To pitch a small glider we slide its battery fore and aft. Design the part that carries it, 20 a year, for dry air inside a 70 mm bore. Origin on the bore's axis, x across, y up.

The battery is 37.6 mm square with 9.4 mm corner radii, 67 long, 200 g, centred at (0, -11.5), with a plug on its front. Rods of 5 mm run at (±25.5, -10) between plates 147 mm apart. Travel is 50 mm, stop to stop. A 16 mm thick, 0.12 kg weight is bolted behind at (±22.6, -19.3) and forms the rear stop. A 3 mm foam pad on it, squeezed to 2, holds the battery forward. At the front stop, 10 mm must stay free for coiled leads, which are clipped to the carriage.

The lead screw's nut at (0, 15) has a 9 mm body and two fixing points at x = ±7.3; it must float a little. The drive can stall at 60 N. Slotted light barriers on both plates need a flag at x = -14, y = 10 to 14. The battery must come out without stripping the rods.

Sleeve, bearings, nut seat and flag in one piece suit laser-sintered PA12, and 20 a year needs no mould.

Plates 147 mm apart, less 50 of travel and 16 of weight, leave 81 mm. The sleeve takes 71. Two horns round the rods take the other 10: they are the front stop and keep the leads' room free.

The sleeve has 1.5 mm walls and 0.3 mm play round the battery, and a window in each side. Polymer bushes at the far ends of the 81 mm resist tilting. They are glued into holes 0.3 mm oversize while on their rods, so the print's errors do not make them bind.

The nut sits in a 10 mm hole, 1 mm over its body, and follows the screw. A 1.2 mm fin along the top is the flag. The front wall has a window for the plug and a pad for the leads' clip. The sleeve's last 13 mm are open below: with the weight off, the battery slides aft and drops out.

CAD program (CadQuery, mm):

```python
"""Carriage. Sleeve round the battery; its forward horns are the front stop and keep room for the coiled lead.

With the weight off and the carriage forward, the pack slides aft and drops out through the hatch.
z = 0 is the sleeve's front face, and z points aft."""

import cadquery as cq


def mirrored(u, v):
    return [(-u, v), (u, v)]


INSERT_D, INSERT_L = 4, 4  # M3 heat-set insert
TAPPING_PILOT = 1.7  # 2.2 mm thread-forming screw
EDGE = 0.3  # lead-in of bores and broken edges
PRINT_PLAY = 0.3
SCREW_AT = (0, 15)
GUIDES = mirrored(25.5, -10)
BUSH = (7, 10)
PACK_V, PACK_W, PACK_L, CELL_R = -11.5, 37.6, 67, 9.4
PLUG_WINDOW, PLUG_WINDOW_AT = (18, 27), (3.5, -3.5)  # in the carriage's front, with room to draw the plug
PAD_FITTED = 2
HATCH_L = 13
CARRIAGE_WALL, CARRIAGE_FRONT, LEAD_ROOM = 1.5, 2, 10
CARRIAGE_L = CARRIAGE_FRONT + PACK_L + PAD_FITTED
BALLAST_T = 16
BALLAST_SCREWS = mirrored(22.6, -19.3)
NUT_Z = 16
NUT_LUG = 8
NUT_HOLES = 7.3
NUT_D = 9
NUT_FLOAT = 1
COIL_R = 10.2
CLIP_EAR = 2.5
CLIP_W = 4.5
CLIP_PAD = 3.5
LEAD_CLIP, CARRIAGE_CLIP = [(-17.5, PACK_V + side * 2.5) for side in (-1, 1)]  # the leads' clips on the front plate and on the carriage; they pass each other at the forward stop
VANE_U = -14


def level(z, points):
    """Places at height z."""
    return cq.Workplane("XY", origin=(0, 0, z)).pushPoints(points)


def rounded(width, height, radius):
    """A rectangle with round corners."""
    return cq.Sketch().rect(width, height).vertices().fillet(radius)


BUSH_SEATS = (-LEAD_ROOM, CARRIAGE_L - BUSH[1])
NUT_SCREWS = mirrored(NUT_HOLES, SCREW_AT[1])
CLIP_REACH = -COIL_R - LEAD_CLIP[0]
CLIP_L = CLIP_EAR + CLIP_REACH + 3.5

room = PACK_W + 2 * PRINT_PLAY
top = PACK_V + room / 2 + CARRIAGE_WALL

carriage = (
    cq.Workplane("XY", origin=(0, PACK_V, 0))
    .placeSketch(rounded(room + 2 * CARRIAGE_WALL, room + 2 * CARRIAGE_WALL, CELL_R + PRINT_PLAY + CARRIAGE_WALL))
    .extrude(CARRIAGE_L)
)
for z, long in ((BUSH_SEATS[0], LEAD_ROOM + 6), (BUSH_SEATS[1], BUSH[1])):
    carriage = carriage.union(level(z, GUIDES).circle(BUSH[0] / 2 + 1.5).extrude(long))
    carriage = carriage.union(
        level(max(z, 0), mirrored(GUIDES[1][0] - 4, GUIDES[1][1])).rect(6, 8).extrude(long + min(z, 0))
    )
carriage = carriage.union(level(BUSH_SEATS[1], BALLAST_SCREWS).circle(INSERT_D).extrude(BUSH[1]))
carriage = carriage.union(
    cq.Workplane("XY", origin=(0, top - 1, NUT_Z))
    .box(2 * NUT_HOLES + 6, SCREW_AT[1] + 7.5 - top, NUT_LUG, centered=(True, False, False))
)
carriage = carriage.union(
    cq.Workplane("XY", origin=(VANE_U, top - 2, 5 - LEAD_ROOM))
    .box(1.2, 7.5, LEAD_ROOM + CARRIAGE_L + BALLAST_T - 10, centered=(True, False, False))
)  # breaks the limit switches' beams

carriage = carriage.cut(
    cq.Workplane("XY", origin=(0, PACK_V, CARRIAGE_FRONT))
    .placeSketch(rounded(room, room, CELL_R + PRINT_PLAY))
    .extrude(PACK_L + BALLAST_T)
)
carriage = carriage.cut(
    cq.Workplane("YZ", origin=(0, PACK_V, CARRIAGE_L / 2 - 4.5))
    .placeSketch(rounded(20, 40, 6))
    .extrude(room, both=True)
)
for v, wide in ((PACK_V, room), (BALLAST_SCREWS[0][1] - INSERT_D + EDGE, 2 * room)):
    carriage = carriage.cut(
        cq.Workplane("XY", origin=(0, v - room, CARRIAGE_L - HATCH_L))
        .box(wide, room, HATCH_L, centered=(True, False, False))
    )
carriage = carriage.cut(
    cq.Workplane("XY", origin=(PLUG_WINDOW_AT[0], PACK_V + PLUG_WINDOW_AT[1], 0))
    .placeSketch(rounded(*PLUG_WINDOW, 3))
    .extrude(CARRIAGE_FRONT)
)

carriage = carriage.union(
    cq.Workplane("XY", origin=(CARRIAGE_CLIP[0] - CLIP_EAR, CARRIAGE_CLIP[1], -CLIP_PAD))
    .box(CLIP_L, CLIP_W, CLIP_PAD, centered=(False, True, False))
)  # the seat of the leads' clip
carriage = carriage.cut(
    level(-CLIP_PAD, [CARRIAGE_CLIP]).circle(TAPPING_PILOT / 2).extrude(CLIP_PAD + CARRIAGE_FRONT / 2)
)  # blind, so that the screw cannot meet the pack
carriage = carriage.cut(
    level(-LEAD_ROOM, GUIDES).circle((BUSH[0] + PRINT_PLAY) / 2).extrude(CARRIAGE_L + LEAD_ROOM)
)
carriage = carriage.cut(level(CARRIAGE_L, BALLAST_SCREWS).circle(INSERT_D / 2).extrude(-(INSERT_L + 1.5)))
nut_r = (NUT_D + NUT_FLOAT) / 2
carriage = carriage.cut(level(NUT_Z, [SCREW_AT]).circle(nut_r).extrude(NUT_LUG))
carriage = carriage.cut(
    cq.Workplane(obj=cq.Solid.makeCone(nut_r + EDGE, nut_r, EDGE, pnt=cq.Vector(*SCREW_AT, NUT_Z)))
)
carriage = carriage.cut(level(NUT_Z, NUT_SCREWS).circle(TAPPING_PILOT / 2).extrude(NUT_LUG))

result = carriage
```
